A school microscope of about 2.3 kg stands on four of these on a classroom desk.

- Holds the underside of the base 3 mm above the desk.
- Fixes into a plain round hole in the base's underside, 12 mm in diameter and 8 mm deep, drilled in a cast aluminium pad.
- Must stay in place when the microscope is lifted or dragged, and go in without tools or adhesive.
- Carries up to 30 N when a hand leans on the instrument.
- Must not slide on a varnished desk.
- Must stay within 21 mm diameter, so that it doesn't show beyond the base.
- Wiped with a damp cloth, 10 to 35 °C.
- 80,000 a year.

Grip on the desk and a fit without adhesive both point to rubber, so the foot is one piece of natural rubber, compression-moulded.

The pad is 19 mm in diameter and 3 mm high, which sets the base's height directly. Its lower edge has a 1.2 mm radius, leaving a 16.6 mm contact circle. At 30 N that is 30/216 mm² = 0.14 MPa, which rubber carries with little squash.

A plug 12.5 mm in diameter goes into the 12 mm hole, so 0.5 mm of squeeze holds it. It is 6 mm long in a hole 8 mm deep, and the pad therefore seats before the plug touches bottom. A 0.8 mm chamfer starts it into the hole. The plug has no barbs, so the piece leaves a simple mould easily.

The model, in CadQuery:

```python
"""Foot."""

import cadquery as cq

FOOT_D, FOOT_H, PLUG_D, PLUG_L = 19, 3, 12, 6

foot = (
    cq.Workplane("XY")
    .circle(FOOT_D / 2)
    .extrude(FOOT_H)
    .faces("<Z")
    .edges()
    .fillet(1.2)
)

# plug
foot = (
    foot.union(
        cq.Workplane("XY")
        .circle((PLUG_D + 0.5) / 2)
        .extrude(FOOT_H + PLUG_L)
    )
    .faces(">Z")
    .edges()
    .chamfer(0.8)
)

result = foot
```
